- The hand wheel at the tail of a toy excavator; a child winds it with the fingertips to drive the model along.
- Datum: the end face of its bearing, 16 mm across; distances run outward along the shaft.
- The 3 mm steel shaft is knurled from 0.85 to 5.35 mm. It has a shoulder at 5.85 mm, and a 2.4 mm pilot that ends at 10.65 mm.
- The floor is 36 mm below the shaft's axis.
- Fingers give 0.05 N m. Pressing the knob on must not clamp it against the bearing, and the shaft's end must not stick out.
- Pressed on by hand press. 20,000 a year.

At 38 mm across, the knob needs only 0.05 N m / 19 mm = 2.6 N at its edge, and still clears the floor by 17 mm. Twenty blunt teeth, rounded at 0.5 mm, give fingertips a hold.

The toothed wheel is 6.3 mm wide and stands on a drum 24 mm across and 4.5 mm long. Together they make 10.8 mm. With 0.2 mm of gap at the bearing, the outer face lies at 11 mm, and the pilot's end 0.35 mm below it. The moulded depth and the shaft's length can each stray by 0.1 mm, which still keeps the end at least 0.15 mm below. With a toothed wheel 6 mm wide, the end would lie only 0.05 mm below, and might stick out by 0.15 mm.

The hub is 6.4 mm across. Its bore is 0.04 mm tight on the knurl and steps down to 2.6 mm at a depth of 5.65 mm, where the shaft's shoulder stops it. The press therefore sets the gap by itself.

ABS suits an injection moulded hand part. It is hollowed from the toothed side to 1.6 mm walls, so that a thick disc doesn't sink. Between the teeth the rim thins to 1.3 mm at the open side. The teeth stay solid, 3.4 mm thick at the root, and may show slight sinks there.

The part in CadQuery (millimetres):

```python
"""Knob."""

from math import cos, radians, sin, tan
import cadquery as cq

DRAFT = 0.6
SLOPE = tan(radians(DRAFT))
PLAY = 0.2  # running fits
PAD = 24  # from the middle of the gear housing to its outer face
SLEEVE_LENGTH = 16
SHAFT_D = 3
SHAFT_TIGHT = 0.04  # on the knurls
SHAFT_BODY = 17.4  # from its end to its shoulder
SHAFT_PILOT = (2.4, 4.8)
SEAT_LENGTH = 7  # of a press fit on a shaft
COUPLER_PLAY = 0.45  # behind a coupler: room for the scatter of the pressed shaft, and for the nylon pinion in the gear housing to swell
GEAR_HUB = 6.4
COUPLER_BORE = 4.1  # deep
BUSH_LENGTH = 7
KNOB_D = 38
KNOB_ROOT = 32.5
KNOB_TEETH = 20
KNOB_WIDTH = 6.3  # keeps the shaft's end below the outer face
KNOB_DRUM = (24, 4.5)
KNOB_WALL = 1.6
COUPLER_X = PAD + COUPLER_PLAY
SHAFT_END = COUPLER_X + COUPLER_BORE
PINION_STOP = SHAFT_END - SHAFT_BODY
BUSH_X = PAD + SLEEVE_LENGTH
KNOB_X = BUSH_X + BUSH_LENGTH + PLAY
KNOB_STOP = BUSH_X + PAD - PINION_STOP - KNOB_X  # the step in its bore


def polar(r, angle):
    return r * cos(radians(angle)), r * sin(radians(angle))


def turned(points):
    """A round feature about Z, from the radii and heights of its half section."""
    return cq.Workplane("XZ").polyline(points).close().revolve(360, (0, 0, 0), (0, 1, 0))


def cored(d, z0, z1):
    """A drafted hole, d across at z0 and opening toward z1."""
    return turned([(0, z0), (d / 2, z0), (d / 2 + SLOPE * abs(z1 - z0), z1), (0, z1)])


def shaft_seat(z0, z1, d=SHAFT_D):
    """A hole that is tight on a knurl at z1, and opens toward z0."""
    r, sense = (d - SHAFT_TIGHT) / 2, 1 if z1 > z0 else -1
    grip = min(SEAT_LENGTH, abs(z1 - z0) - 0.4)
    return turned([(0, z0), (r + 0.3, z0), (r, z1 - grip * sense), (r, z1), (0, z1)])


def make_knob():
    """A toothed hand wheel on a drum, which starts at z = 0, 0.2 mm outward of the bearing's end face; it is cored from the toothed side."""
    drum, step, hub = KNOB_DRUM[0] / 2, KNOB_DRUM[1], GEAR_HUB / 2
    top = step + KNOB_WIDTH
    tooth = [(KNOB_ROOT / 2, -0.33), (KNOB_D / 2, -0.14), (KNOB_D / 2, 0.14), (KNOB_ROOT / 2, 0.33)]

    def star(less):
        points = [polar(r - less, 360 / KNOB_TEETH * (k + share)) for k in range(KNOB_TEETH) for r, share in tooth]
        return cq.Sketch().polygon(points + points[:1]).vertices().fillet(0.5).reset()

    wheel = (
        cq.Workplane("XY")
        .workplane(offset=step)
        .placeSketch(star(0), star(0.3).moved(cq.Location(cq.Vector(0, 0, KNOB_WIDTH))))
        .loft(ruled=True)
    )
    rim, inner = KNOB_ROOT / 2 - KNOB_WALL, drum - KNOB_WALL
    return (
        wheel
        .union(turned([(0, 0), (drum - 0.7, 0), (drum - 0.1, 0.6), (drum, step), (0, step)]))
        .cut(turned([(hub + 0.1, KNOB_WALL), (inner - 0.1, KNOB_WALL), (inner, step + KNOB_WALL), (rim - 0.1, step + KNOB_WALL), (rim, top), (hub, top)]))
        .cut(shaft_seat(0, KNOB_STOP))
        .cut(cored(SHAFT_PILOT[0] + PLAY, KNOB_STOP, top))
    )


result = make_knob()
```
